This panel closes one side of a small tethered underwater vehicle and is also the foot it stands on. Datum: ground line at mid-length, x forward, z up, mm.

Inside, 12.7 mm panels butt on with M5 inserts at x ±62 and ±200, z 166.4, and x ±95, z 18.4. Fairings reach z 249.7; their 2.9 mm screws are at (±55, 232.7), (±110, 238.7), (±160, 229.7). M4 screws hold lights at x 213, z 20.5 and 67.5, and to starboard a mast at x -207.7 and -176.4, z 182 and 217.

Outside, upright thrusters sit at x ±120, z 196: four M3 on a 19 mm square, 51 N acting 49 mm out. Guard angles take M4 at x ±45 and ±192, z 183. To port, float ties pass at x -128 and -36, near the top edge.

Level thrusters draw water through the panel; their rims enter it by 4 mm near x ±171, z 86 to 136. Salt water. 20 a year, port and starboard.

I route this from 9.5 mm HDPE sheet: it does not corrode, just floats, and 20 a year need no tooling. The outline is 457 x 254 mm, so the top edge stands 4 mm above the fairings.

Every hole pattern is repeated fore and aft. One piece then serves both sides, at the price of a few unused holes. Three large windows pass the thrusters' water, and the end ones clear their rims.

A thruster's 51 N at 49 mm is 2.5 N m, or about 66 N on each M3 screw, so the full thickness stays under its pad. Beside the pads I pocket the inner face 5.5 mm deep, leaving 4 mm; this saves about 50 g and keeps the outside flat. The M5 heads sit in recesses 3 mm deep, just below the surface. The guard holes are tapped M4 in the sheet itself.

CAD program (CadQuery, mm):

```python
"""Side panel. Lies flat, outer face up. It is alike fore and aft, so one piece serves both sides."""

import cadquery as cq

HULL_L = 457
HULL_H = 254
SIDE_T, PANEL_T = 9.5, 12.7  # 3/8 and 1/2 inch HDPE sheet
END_X = HULL_L / 2
DECK_Z = 160
DECK_TOP = DECK_Z + PANEL_T
FLOOR_Z = 12
DECK_SCREWS_X, FLOOR_SCREW_X = (62, 200), 95
FRAME_SINK = 3
FRAME_SINK_D = 10.5
SIDE_EDGE = [(END_X, 0, 14), (END_X, 227, 24), (142, HULL_H, 150)]
END_WINDOW = [(112, 26, 14), (200, 26, 14), (200, 150, 14), (84, 150, 14), (84, 100, 30)]
MID_WINDOW = [(86, 26, 14), (62, 96, 30), (62, 150, 14)]
SIDE_POCKETS = [(0, 208, 196, 32), (0, 204, 68, 56), (-154, 199, 26, 42), (154, 199, 26, 42)]  # in the inner face, behind the fairings: middle and size
SIDE_POCKET_DEPTH, SIDE_POCKET_R = 5.5, 7
CLEAR = {2: 2.4, 2.2: 2.5, 2.9: 3.4, 3: 3.4, 4: 4.5, 4.2: 4.5, 5: 5.5, 10: 10.2}
TIE_SLOT = (11, 5)
GUARD_Z = 196
BRACKETS_X = (-192, -45, 45, 192)
BRACKET_HOLE = 13
LIFT_X = 120
LIFT_RISE = 85
PAD_R = 49
PAD_PITCH = 19
LEVEL_Z = DECK_Z - PAD_R
LIFT_Z = LEVEL_Z + LIFT_RISE
FAIRING_STUDS = [(110, 66), (160, 57)]
INFILL_STUDS = [(-55, 60), (55, 60)]
MAST_D = 21.3
MAST_X = -192
SADDLE_REACH = 5
MAST_CLAMPS_Z = (182, 217)
SIDE_TIES_X = (-128, -36)
SIDE_TIE_Z = 246
LIGHT_D = 37
LIGHT_X = 213
LIGHT_Z = 44


def grid(w, h, x=0, y=0):
    return [(x + i * w / 2, y + j * h / 2) for i in (-1, 1) for j in (-1, 1)]


def both_ways(half):
    """An outline from its half at +x."""
    return half + [(-p[0], *p[1:]) for p in reversed(half)]


def plate(corners):
    """A plate of the panel's thickness through corners (u, v, radius)."""
    body = cq.Workplane("XY").polyline([c[:2] for c in corners]).close().extrude(SIDE_T)
    for u, v, radius in corners:
        body = body.edges(cq.selectors.NearestToPointSelector((u, v, SIDE_T / 2))).fillet(radius)
    return body


SIDE_FRAME_HOLES = [(a * x, DECK_Z + PANEL_T / 2) for a in (1, -1) for x in DECK_SCREWS_X] + [(a * FLOOR_SCREW_X, FLOOR_Z + PANEL_T / 2) for a in (1, -1)]
SIDE_FAIRING_HOLES = [(a * x, DECK_TOP + z) for a in (1, -1) for x, z in FAIRING_STUDS] + [(x, DECK_TOP + z) for x, z in INFILL_STUDS]
SIDE_BRACKET_HOLES = [(x, GUARD_Z - BRACKET_HOLE) for x in BRACKETS_X]
MAST_CLAMP_HOLES = [(MAST_X + k * (MAST_D / 2 + SADDLE_REACH), z) for z in MAST_CLAMPS_Z for k in (-1, 1)]
LIGHT_HOLES = [(LIGHT_X, LIGHT_Z + k * (LIGHT_D / 2 + SADDLE_REACH)) for k in (-1, 1)]
SIDE_HOLES = {CLEAR[4]: [(a * x, z) for a in (1, -1) for x, z in MAST_CLAMP_HOLES + LIGHT_HOLES],
              CLEAR[3]: SIDE_FAIRING_HOLES + [p for a in (1, -1) for p in grid(PAD_PITCH, PAD_PITCH, a * LIFT_X, LIFT_Z)],
              4: SIDE_BRACKET_HOLES}  # M4


part = plate(both_ways(SIDE_EDGE))
for window in (END_WINDOW, [(-x, z, r) for x, z, r in END_WINDOW], both_ways(MID_WINDOW)):
    part = part.cut(plate(window))

ties = [(a * x, SIDE_TIE_Z - TIE_SLOT[1] / 2) for a in (1, -1) for x in SIDE_TIES_X]
part = part.cut(cq.Workplane("XY").pushPoints(ties).slot2D(*TIE_SLOT).extrude(SIDE_T))

for x, z, length, height in SIDE_POCKETS:
    pocket = (
        cq.Workplane("XY", origin=(x, z, 0))
        .rect(length, height)
        .extrude(SIDE_POCKET_DEPTH)
        .edges("|Z")
        .fillet(SIDE_POCKET_R)
    )
    part = part.cut(pocket)

part = (
    part.faces(">Z")
    .workplane(origin=(0, 0, 0))
    .pushPoints(SIDE_FRAME_HOLES)
    .cboreHole(CLEAR[5], FRAME_SINK_D, FRAME_SINK)
)
for d, places in SIDE_HOLES.items():
    part = part.faces(">Z").workplane(origin=(0, 0, 0)).pushPoints(places).hole(d)

result = part
```
